- Floor plate of a robot vacuum's charging dock; the robot's nose drives over it. 50,000 a year.
- Origin: floor under the docked robot's centre, x toward the dock.
- Robot: underside at z 10; ahead of x 134 nothing hangs lower except caster and contacts. Caster: roller 18 wide, swivel axis at x 146, sweeping a radius of 20; it may arrive 14 off centre.
- Side brushes: centres (108, ±108), radius 88, bristles 0.5 thick lying on the floor.
- Contact springs: 8 wide, touching the robot at (154, ±39.5, 9.5), fixed at x 207; their tips need depth to sink.
- Tower: stands on the foot from x 200 to 232, 172 wide, with a back plate to x 234.8. It clamps a 2 mm gap at x 227 to 229 with screws at y ±70, z 15.
- Rubber pads: 10 diameter, 3 high.
- Two wires come down from the tower.

Only 10 mm lies between floor and robot, so the foot is a shallow ABS tray, injection moulded with a 2 mm skin and its top at z 8. That leaves 1.5 mm under the contacts. The front and side edges slope at 30 degrees from upright.

A notch 47 mm wide takes the caster. With its 18 mm roller it allows 14.5 mm to each side.

The lower edge stands 0.6 mm off the floor, so the flattened bristles pass under it. The pads sit at (222, ±82) and (178, ±22), more than 100 mm from the brush centres and so outside their sweep. The foot is 200 mm wide, wider than the tower.

Slots 9 mm wide let the contact springs rise and sink, and bosses at x 207 hold their tails. Two upright lugs fill the tower's gap, so the tower's own screws fix the foot as well. Ribs 1.4 mm thick stiffen the tray under the tower.

The model, in CadQuery:

```python
"""Dock foot."""

from math import radians, tan
import cadquery as cq

SKIN = 2.8
THIN = 2.0
RIB = 1.4
DRAFT = 0.6
LEAN = tan(radians(DRAFT))
CLEAR = 3.2  # 2.9 tapping screws
SMALL_BOSS = 4.8
SMALL_PILOT = 1.7
SIDES = (1, -1)  # left, right
CASTER_X = 146.0
CASTER_CUP = 23.5
STRIP = 0.5
CHARGE_AT = (154.0, 39.5, 9.5)
LEAF_W, LEAF_REACH, LEAF_RISE = 8.0, 53.0, 4.7
DOCK_BACK = 232.0
FOOT_HALF, FOOT_TOP, FOOT_X = 100.0, 8.0, 143.0


def both(*spots):
    """Each spot on the left and on the right."""
    return [(x, side * y) for x, y in spots for side in SIDES]


DOCK_SCREWS = [(side * y, z) for y, z in ((70, 15), (62, 88)) for side in SIDES]
DOCK_PADS = both((222, 82), (178, 22))  # clear of the side brushes, whose tips pass under the foot
DOCK_WIRE_HOLE = (207.5, 22.0)

low, skin, end, (x, y, z) = 0.6, FOOT_TOP - THIN, DOCK_BACK + SKIN, CHARGE_AT
tails = both((x + LEAF_REACH, y))


def level(height):
    return cq.Workplane("XY", origin=(0, 0, height))


def pilot_hole(d, mouth, floor):
    """A cored hole with a lead-in, d across where the screw grips."""
    r, way = d / 2 + 4 * LEAN, 1 if floor > mouth else -1
    points = [(0, mouth), (r + 0.3, mouth), (r, mouth + 0.3 * way), (r - abs(floor - mouth) * LEAN, floor), (0, floor)]
    return cq.Workplane("XZ").polyline(points).close().revolve()


def foot_outline(inset):
    points = [(260, FOOT_HALF), (184, FOOT_HALF), (FOOT_X, 50)]
    points += [(px, -py) for px, py in points[::-1]]
    wire = cq.Wire.makePolygon([cq.Vector(px, py, low) for px, py in points], close=True)
    wire = wire.fillet2D(40, cq.Workplane(obj=wire).vertices(">>X[1]").vals())
    wire = wire.fillet2D(12, cq.Workplane(obj=wire).vertices("<X").vals())
    return wire.offset2D(-inset, "intersection")[0] if inset else wire


def foot_block(inset, back, cup, top):
    """The drafted outline up to top, ending at back and notched for the caster cup."""
    height = top - low
    outline = cq.Workplane(obj=foot_outline(inset)).toPending().extrude(height, taper=30)
    room = level(low).center(back / 2, 0).rect(back, 240).extrude(height, taper=1)
    notch = level(low).center(CASTER_X - 30, 0).slot2D(60 + 2 * cup, 2 * cup).extrude(height, taper=-1)
    return outline.intersect(room).cut(notch)


def sharp_corner(edge):
    """The edges around the ceiling, and the upright ones at the back and beside the caster notch."""
    middle, box = edge.Center(), edge.BoundingBox()
    if middle.z > skin - 0.01:
        return True
    return box.zlen > 0.1 and (middle.x > 230 or (abs(middle.y) < 27 and box.xlen > 0.3))


hollow = foot_block(2.3, end - THIN, CASTER_CUP + THIN, skin)
hollow = hollow.edges().filter(sharp_corner).fillet(THIN / 2)
foot = foot_block(0, end, CASTER_CUP, FOOT_TOP).cut(hollow)

# ribs, pad seats, spring bosses and lugs
rib_drop = low + 0.6 - skin
foot = (
    foot.union(level(skin).center(212.5, 0).rect(RIB, 186).extrude(rib_drop, taper=DRAFT))
    .union(level(skin).center(204, 0).rect(56, RIB).extrude(rib_drop, taper=DRAFT))
    .union(level(skin).pushPoints(both((210, 70))).rect(44, RIB).extrude(rib_drop, taper=DRAFT))
    .union(level(skin).pushPoints(DOCK_PADS).circle(11 / 2).circle(7.6 / 2).extrude(3 - skin))
)

# the rooms of the contact springs, open at the front for their turned-down tips
foot = foot.cut(
    level(FOOT_TOP + 1).pushPoints(both((x + 17, y))).rect(62, LEAF_W + 1).extrude(3 - (FOOT_TOP + 1), taper=DRAFT)
)

boss_face = z - LEAF_RISE + STRIP
foot = foot.union(level(FOOT_TOP).pushPoints(tails).circle(SMALL_BOSS / 2).extrude(5, taper=DRAFT)).union(
    level(boss_face).pushPoints(tails).circle(SMALL_BOSS / 2).extrude(skin + 0.5 - boss_face, taper=-DRAFT)
)
pilot = pilot_hole(SMALL_PILOT, boss_face, FOOT_TOP + 3.9)
for tail_x, tail_y in tails:
    foot = foot.cut(pilot.translate((tail_x, tail_y, 0)))

foot = foot.cut(level(skin).pushPoints(both(DOCK_WIRE_HOLE)).circle(5 / 2).extrude(THIN))

across, height = DOCK_SCREWS[0]
foot = foot.union(
    level(FOOT_TOP - 1)
    .pushPoints(both((DOCK_BACK - 4, across)))
    .rect(THIN + 0.12, 10)
    .extrude(height + 5 - (FOOT_TOP - 1), taper=DRAFT)
)
foot = foot.cut(
    cq.Workplane("YZ", origin=(DOCK_BACK - 6, 0, 0)).pushPoints(DOCK_SCREWS[:2]).circle(CLEAR / 2).extrude(4)
)

result = foot
```
